A micro servo hanging shaft down closes a small gripper through this wheel, which turns about 90° and passes on 0.176 N m at stall; 300 are needed a year, for indoor use. It meshes with an eleven-tooth gear of module 2 and 25° pressure angle, 20 mm away and 3.6 mm thick, and heights count from that gear's underside: the fingers sweep over at 4.4 mm, and the desk leaves about 2 mm below, screw head included. The servo's two-armed horn, clipped to 10 mm across, has a 7.2 mm hub and arms about 5 mm wide and 1.6 mm thick; its lower end lies at 0.7 mm, with an M2 screw up its middle.

The centre distance leaves nine teeth at module 2, and the small wheel then has to hold a horn inside its root circle. Clipped to 10 mm, the horn fits a pocket 10.3 mm across, with about 1.5 mm of wall to the roots. Seven of the nine teeth are drawn, since a turn of 90° never brings the other two into mesh. The horn also fits half a turn round, so the wheel must go on with its gap away from the gear.

The pocket follows the horn's outline as a push fit, so the stubs of its arms carry the torque: about 9 MPa on their flanks at stall. A 1 mm floor lies under the horn, and the M2 screw clamps it there.

The wheel is 3.5 mm thick and ends 1.2 mm below the fingers, which leaves 3.2 mm in mesh. The tooth load is 0.176 / 0.009 = 20 N. With a form factor near 0.25 that gives about 12 MPa at the root, so I print it solid in PLA. It lies flat, pocket up, in 0.1 mm layers, so the tooth load stays within the layers.

The model, in CadQuery:

```python
"""Pinion. z = 0 is its underside, 0.3 mm below the gear's; DECK_TOP and the heights worked from it count from the pivot that the gripper hangs on."""

import math
import cadquery as cq

SEAT_PLAY = 0.2  # where a piece is located, or bears on a thrust face
M2_CLEAR = 2.4
LEAD_IN = 0.3
EAR_T = 2.5
HORN_HUB_D = 7.2
HORN_TOP = 15
HORN_REACH, HORN_ROOT_R, HORN_TIP_R = 17, 2.8, 1.8
HORN_PLAY = 0.15
DECK_TOP = -17
DECK_T = 4.4
DECK_BOTTOM = DECK_TOP - DECK_T
MODULE, PRESSURE_ANGLE, ADDENDUM, DEDENDUM, BACKLASH = 2, 25, 0.9, 1.15, 0.2
ROOT_FILLET = 0.5
PINION_TEETH = 9
FINGER_T = 3.8
FINGER_BOSS_H = 0.4
FINGER_Z = DECK_BOTTOM - SEAT_PLAY - FINGER_BOSS_H - FINGER_T
PINION_TOOTH, PINION_SECTOR_TEETH = 40, 7
PINION_DROP, PINION_FLOOR = 1.2, 1  # its teeth pass so far under the fingers; floor under its horn
STUB_HORN_R = 5  # the claw servo's horn is clipped to fit inside the pinion
PINION_Z = DECK_TOP + EAR_T - HORN_TOP - PINION_FLOOR
PINION_T = FINGER_Z - PINION_DROP - PINION_Z


def polar(radius, angle):
    return radius * math.cos(math.radians(angle)), radius * math.sin(math.radians(angle))


def gear_outline(teeth, first, count):
    """Root circle of an involute gear with count of its teeth, anticlockwise from the angle first."""
    pitch = MODULE * teeth / 2
    base, root, tip = pitch * math.cos(math.radians(PRESSURE_ANGLE)), pitch - DEDENDUM * MODULE, pitch + ADDENDUM * MODULE

    def roll(radius):
        angle = math.acos(base / radius)
        return math.tan(angle) - angle

    def arc(*points):
        return cq.Edge.makeThreePointArc(*(cq.Vector(*p) for p in points))

    at_base = (math.pi * MODULE - BACKLASH) / 4 / pitch + roll(pitch)
    radii = [base + (tip - base) * k / 5 for k in range(6)]
    upper = [polar(r, math.degrees(at_base - roll(r))) for r in radii]
    lower = [(x, -y) for x, y in upper]

    # root fillet above the tooth: its centre, and where it meets the flank and the root circle
    half = upper[0][1]
    cy = half + ROOT_FILLET
    cx = math.sqrt((root + ROOT_FILLET) ** 2 - cy**2)
    foot = math.degrees(math.atan2(cy, cx))
    dx, dy = polar(ROOT_FILLET, 225 + foot / 2)
    fillet = [(cx, half), (cx + dx, cy + dy), polar(root, foot)]

    tooth = [
        arc(*[(x, -y) for x, y in reversed(fillet)]),
        cq.Edge.makeLine(cq.Vector(cx, -half), cq.Vector(*lower[0])),
        cq.Edge.makeSpline([cq.Vector(*p) for p in lower]),
        arc(lower[-1], (tip, 0), upper[-1]),
        cq.Edge.makeSpline([cq.Vector(*p) for p in upper]),
        cq.Edge.makeLine(cq.Vector(*upper[0]), cq.Vector(cx, half)),
        arc(*fillet),
    ]
    angles = [first + 360 * k / teeth for k in range(count)]
    edges = []
    for angle, following in zip(angles, angles[1:] + [first + 360]):
        edges += [edge.rotate(cq.Vector(0, 0, 0), cq.Vector(0, 0, 1), angle) for edge in tooth]
        edges.append(arc(polar(root, angle + foot), polar(root, (angle + following) / 2), polar(root, following - foot)))
    return cq.Wire.assembleEdges(edges)


def horn_pocket(depth, end):
    """Hub and two arms of a servo horn, clipped to the radius end."""
    hub = HORN_HUB_D / 2
    lean = math.acos((HORN_ROOT_R - HORN_TIP_R) / (HORN_REACH - HORN_TIP_R))
    # where an arm's flank crosses the hub and the clipped end
    hx, hy = polar(hub, math.degrees(lean - math.acos(HORN_ROOT_R / hub)))
    ex, ey = polar(end, math.degrees(lean - math.acos(HORN_ROOT_R / end)))
    return (
        cq.Workplane("XY", origin=(0, 0, PINION_FLOOR))
        .moveTo(ex, -ey)
        .threePointArc((end, 0), (ex, ey))
        .lineTo(hx, hy)
        .threePointArc((0, hub), (-hx, hy))
        .lineTo(-ex, ey)
        .threePointArc((-end, 0), (-ex, -ey))
        .lineTo(-hx, -hy)
        .threePointArc((0, -hub), (hx, -hy))
        .close()
        .extrude(depth)
    )


pinion = (
    cq.Workplane("XY")
    .newObject([gear_outline(PINION_TEETH, PINION_TOOTH, PINION_SECTOR_TEETH)])
    .toPending()
    .extrude(PINION_T)
    .faces(">Z")
    .edges()
    .chamfer(LEAD_IN)
)

# pocket for the horn, a push fit on its flanks
pinion = (
    pinion.cut(horn_pocket(PINION_T, STUB_HORN_R + HORN_PLAY))
    .faces(">Z")
    .edges()
    .filter(lambda e: math.hypot(e.Center().x, e.Center().y) < STUB_HORN_R + HORN_PLAY)
    .chamfer(LEAD_IN)
)

result = pinion.faces("<Z").workplane(origin=(0, 0, 0)).hole(M2_CLEAR)
```
